In a rice combine, a vertical screw lifts unthreshed heads into a sheet-steel box, where they must be rubbed out before they fall back on the sieve. Design the toothed piece that does this.

- Two pieces turn with a 30 mm steel shaft at 730 rpm, opposite each other. A third stands still on the box's back wall, and the turning teeth pass between its teeth. All three are to be the same part.
- Datum: shaft axis and underside of the box. The back wall's inner face is 97 mm from the axis, the side walls' 92 mm. The inside runs from 3 to 127 mm high.
- The standing piece is mounted 17 mm higher than the turning ones.
- The shaft delivers up to 30 N m, which one tooth may have to take.
- Wet, abrasive straw and grit.
- 300 pieces a year.

One flat comb does both jobs, so it is laser-cut from 8 mm S355, which welds readily to the shaft and to the box wall. A spine 12 mm wide and 80 mm long lies along the shaft and carries three teeth, each 12 mm wide.

The teeth sit at 34 mm pitch. With the standing comb raised by half a pitch, each tooth passes its neighbours with (34 - 24)/2 = 5 mm between faces: enough for straw, tight enough to rub a head.

The tips reach 72 mm from the axis. The standing tips come to 97 - 57 = 40 mm from it, so the teeth overlap by 32 mm. The turning tips still clear the standing spine by 13 mm and the side walls by 20 mm.

If one turning tip takes all 30 N m, it sees 417 N. Over 45 mm to the spine that is 18.8 N m on a section of 128 mm³, or 146 MPa, below the steel's yield of 355 MPa.

The standing teeth set the plate's thickness. Their tips are only 40 mm from the axis, so the same 30 N m puts 750 N on one: 33.8 N m at its spine, or 264 MPa. In 6 mm plate the section would be only 72 mm³ and the stress 469 MPa, which is 114 MPa over yield.

CAD program (build123d, mm):

```python
"""Rethresher beater."""

import math
from functools import cache
from build123d import *

X, Y, Z = Vector(1, 0, 0), Vector(0, 1, 0), Vector(0, 0, 1)
ADD = Mode.ADD
VIEWS = {"x": Plane.YZ, "y": Plane.XZ, "z": Plane.XY}
WAYS = {"x": X, "y": Y, "z": Z}


def both(v, about=0):
    return (about - v, about + v)


def spaced(first, last, count):
    return [first + (last - first) * k / (count - 1) for k in range(count)]


SHAFT_D = 30
BEATER_Z = spaced(30, 98, 3)  # the middles of the turning teeth, above the underside of the box


def outline(points):
    """A face with these corners; a third number rounds the corner."""
    spots, ends = [Vector(p[0], p[1]) for p in points], []
    for k, p in enumerate(points):
        here = spots[k]
        back, on = (spots[k - 1] - here).normalized(), (spots[(k + 1) % len(spots)] - here).normalized()
        if len(p) < 3 or not p[2]:
            ends.append((here,))
            continue
        half = math.radians(back.get_angle(on)) / 2
        crown = here + (back + on).normalized() * (p[2] / math.sin(half) - p[2])
        ends.append((here + back * (p[2] / math.tan(half)), crown, here + on * (p[2] / math.tan(half))))
    edges = []
    for k, end in enumerate(ends):
        if (ends[k - 1][-1] - end[0]).length > 1e-5:
            edges.append(Edge.make_line(ends[k - 1][-1], end[0]))
        if len(end) == 3:
            edges.append(Edge.make_three_point_arc(*end))
    return Face(Wire(edges))


def rect(us, vs, r=0):
    return [(us[0], vs[0], r), (us[1], vs[0], r), (us[1], vs[1], r), (us[0], vs[1], r)]


def prism(axis, span, *shapes, mode=ADD):
    """Sketches extruded over a span of the axis. They are drawn in (y, z) for "x", (x, z) for "y" and (x, y) for "z"."""
    faces = [outline(s) if isinstance(s, list) else Face(s) if isinstance(s, Wire) else s for s in shapes]
    start = Pos(WAYS[axis] * min(span)) * VIEWS[axis].location
    extrude([start * f for f in faces], amount=abs(span[1] - span[0]), dir=WAYS[axis], mode=mode)


@cache
def make_rethresher_beater():
    with BuildPart() as p:
        prism("y", both(4), rect((SHAFT_D / 2, 27), (BEATER_Z[0] - 6, BEATER_Z[-1] + 6)))  # thick enough for a jam at a standing tip
        prism("y", both(4), *(rect((SHAFT_D / 2, 72), both(6, z)) for z in BEATER_Z))
    return p.part


result = make_rethresher_beater()
```
